Make the outer wrap of a tool magazine's hood, 300 a year, which keeps coolant mist and chips off the slide and servo and shows a 108 x 54 mm label at the front. Seen from the front, and taking x right, y forward and z up from its lower left rear corner (left-handed axes), end panels close it at x 0 and 400, and a frame supports its roof at z 280.5 from y 2 to 42, where two M8 lifting eyes pass through at x 40 and 248, y 11, and take the magazine's weight, at most 45 kg, straight into the frame. The moving parts inside reach y 222 and z 270, a door spring that passes just below z 0 reaches y 279, and a side cover 140 mm deep joins the right end under the roof.

One strip of 1.5 mm 304 sheet, laser-cut and folded three times, makes roof, slope, front and lower lip. Only its ends are welded, so no seam runs along the roof or the front, where coolant lands, and stainless steel stands the mist without paint.

The wrap is 282 mm high, so its roof clears the moving parts by 10.5 mm and rests on the frame at the rear. It is 324 mm deep, which brings the front well ahead of the door's spring. There the sheet turns back 40 mm under the hood and stiffens an edge that would otherwise hang free over 400 mm. The lip ends at y 284, about 5 mm ahead of the spring.

The slope falls 112 mm over 56 mm. Its 125 mm face has room for the label.

Two 9 mm holes let the M8 eyes through. The roof is only clamped under their collars, so the thin sheet doesn't carry the magazine when it is lifted.

CAD program (build123d, mm):

```python
"""Hood. The origin is at its left end, on the lower edge, midway between front and back.

y runs to the back here, so the brief's y is 162 - y; x and z are the brief's.
HOOD_LEFT and EYE_XS count from the axis of the magazine's disc, 190 mm right of the hood's left end.
"""

from build123d import *

SHEET = 1.5
BEND_R = 2  # inside every fold
HOOD_L, HOOD_D, HOOD_H = 400, 324, 282
HOOD_LEFT = -190
BACK = HOOD_D / 2
FACET_D, FACET_H = 56, 112
HOOD_LIP = 40  # return fold under the front; the door's spring passes behind it
EYE_XS, EYE_Y = (-150, 58), 151
CLEAR = {3: 3.4, 4: 4.5, 5: 5.5, 6: 6.6, 8: 9}
DOWN = (Align.CENTER, Align.CENTER, Align.MAX)
RIGHT = (1, 0, 0)
CUT = Mode.SUBTRACT


def drilled(d, depth):
    Cylinder(d / 2, depth, align=DOWN, mode=CUT)


def folded(plane, thickness, *corners):
    """Section of a sheet folded anticlockwise through its outer corners."""
    with BuildSketch(plane) as section:
        with BuildLine():
            FilletPolyline(*corners, radius=BEND_R + thickness)
            offset(amount=thickness, side=Side.LEFT)
        make_face()
    return section.sketch


with BuildPart() as hood:
    extrude(folded(Plane.YZ, SHEET, (BACK, HOOD_H), (FACET_D - BACK, HOOD_H), (-BACK, HOOD_H - FACET_H), (-BACK, 0), (HOOD_LIP - BACK, 0)), HOOD_L, dir=RIGHT)
    with Locations([(x - HOOD_LEFT, EYE_Y, HOOD_H) for x in EYE_XS]):
        drilled(CLEAR[8], SHEET)

result = hood.part
```
